Water separated from compressed air collects in this vessel, under a filter regulator. The user must see the level from outside. Heights are from the body's lower face.

- Hold 40 ml below the filter's baffle, whose lower edge is at -33.5. There is room down to -130.
- Body: a 46.3 mm register up to +6, and below it a 49.4 mm gland up to +4, for a 46 x 2 O-ring. The gland's lowest 1.5 mm flares as a lead-in.
- Ring nut: M55 x 1.5, with a 45° inner cone that narrows to a 47 mm opening. The vessel goes in from the nut's threaded end.
- Drain on the axis: a 16 mm collar with flats 14.2 mm apart must not turn. Its O-ring, 18.5 x 1.5, seals on the floor; its nut has a hexagon 5 mm below the floor and a round 16 mm neck, 2 mm high, that reaches up and locks on the collar.
- 16 bar, safety factor three; the gland's area gives 3.07 kN downward.
- Indoors, -10 to 60 °C, away from solvents. 20,000 a year.

A see-through pressure vessel suits clear polycarbonate, which is tough, and no solvents are expected around it. But the air can bring in synthetic compressor oils, and some of these crack loaded polycarbonate until it bursts. The bowl's instructions must forbid them. Near the top the wall is 3.4 mm, so 16 bar gives 1.6 x 37.6 / (2 x 3.4) = 8.8 MPa. It thickens to 4.1 mm where it rounds into the foot.

A moulded thread would put notches in loaded plastic. The bowl hangs instead by a plain 45° cone under a 52.5 mm flange. The load spreads over about 430 mm², or 7 MPa, and a 4 mm blend joins cone and wall.

The 46 mm spigot squeezes the O-ring to 1.7 mm. A step 1.2 mm high lifts the ring so that it seals above the lead-in.

Below the baffle, the straight part alone holds about 50 ml. The 5 mm floor matches the drain, and its hole has two flats that key the collar.

The mould fills from a sprue on the axis, so no weld line weakens the wall. The gate's disc is then drilled out at 16.5 mm, which also makes room for the nut's neck.

The part in CadQuery (millimetres):

```python
"""Bowl. Its foot is at z = 0, and the body's lower face at z = 102.5.

BOWL_Z and AXIS_Z (the ports' axis) are heights in the whole regulator; BODY_BOTTOM is from that axis.
"""

import cadquery as cq

BOWL_Z = 17
AXIS_Z = 146
BODY_BOTTOM = -26.5
GLAND_D = 49.4
BOWL_R, BOWL_WALL, BOWL_ROUND_H, BOWL_FOOT_R, BOWL_FLOOR = 22.2, 3.4, 18.5, 10.5, 5
BOWL_DOME_WALL, BOWL_FLAT_R, BOWL_FLOOR_BLEND = 4.1, 11.7, 3
BOWL_FLANGE_D, BOWL_FLANGE_H, BOWL_BLEND = 52.5, 6, 4  # its underside is a cone of 45 degrees
SPIGOT_D, SPIGOT_H, BOWL_STEP_H = 46, 5.5, 1.2  # the step holds the O-ring past the gland's lead-in
DRAIN_KEY_D = 16
DRAIN_KEY_AF = 14.2
BOWL_GATE_T, BOWL_HOLE_D, BOWL_HOLE_H = 2, 16.5, 2.2  # the bowl fills through a disc, which is drilled away
BOWL_H = AXIS_Z + BODY_BOTTOM - BOWL_FLANGE_H - BOWL_Z


def drain_key(play=0):
    """The outline of the drain housing's collar, or with play of its hole: a round with two flats."""
    outline = (
        cq.Sketch()
        .circle(DRAIN_KEY_D / 2 + play)
        .rect(2 * DRAIN_KEY_D, DRAIN_KEY_AF + 2 * play, mode="i")
    )
    if play:
        outline = outline.vertices(">Y or <Y").fillet(2.5).reset()
    return outline


def bowl_moulding():
    low, flange, step, spigot = BOWL_R - 0.75, BOWL_FLANGE_D / 2, GLAND_D / 2 - 0.1, SPIGOT_D / 2
    shoulder = BOWL_H + BOWL_FLANGE_H
    top, ledge = shoulder + SPIGOT_H, shoulder + BOWL_STEP_H
    side = [cq.Vector(r, z) for r, z in (
        (low, BOWL_ROUND_H), (BOWL_R, BOWL_H), (flange, BOWL_H + flange - BOWL_R), (flange, shoulder), (step, shoulder),
        (step, ledge), (spigot, ledge), (spigot - 0.04, top - 0.8), (spigot - 0.3, top), (spigot - 2.5, top),
        (BOWL_R - BOWL_WALL, BOWL_H), (low - BOWL_DOME_WALL, BOWL_ROUND_H))]
    foot = [cq.Vector(r, z) for r, z in (
        (BOWL_FOOT_R, 0), (0, 0), (0, BOWL_FLOOR), (BOWL_FLAT_R, BOWL_FLOOR))]
    outside = cq.Edge.makeTangentArc(side[0], side[0] - side[1], foot[0])
    inside = cq.Edge.makeTangentArc(side[-1], side[-1] - side[-2], foot[-1])
    wall = cq.Sketch().face(cq.Wire.assembleEdges(
        [*cq.Wire.makePolygon(side).Edges(), inside, *cq.Wire.makePolygon(foot).Edges(), outside]))
    for r, z, radius in ((BOWL_R, BOWL_H, BOWL_BLEND), (step, shoulder, 0.5), (spigot, ledge, 0.6),
                         (BOWL_FLAT_R, BOWL_FLOOR, BOWL_FLOOR_BLEND)):
        wall = wall.vertices(cq.selectors.NearestToPointSelector((r, z, 0))).fillet(radius).reset()

    key_hole = (
        cq.Workplane("XY", origin=(0, 0, BOWL_GATE_T))
        .placeSketch(drain_key(0.1))
        .extrude(BOWL_FLOOR - BOWL_GATE_T)
    )
    return cq.Workplane("XZ").placeSketch(wall).revolve(360, (0, 0, 0), (0, 1, 0)).cut(key_hole)


result = bowl_moulding().cut(cq.Workplane("XY").circle(BOWL_HOLE_D / 2).extrude(BOWL_HOLE_H))
```
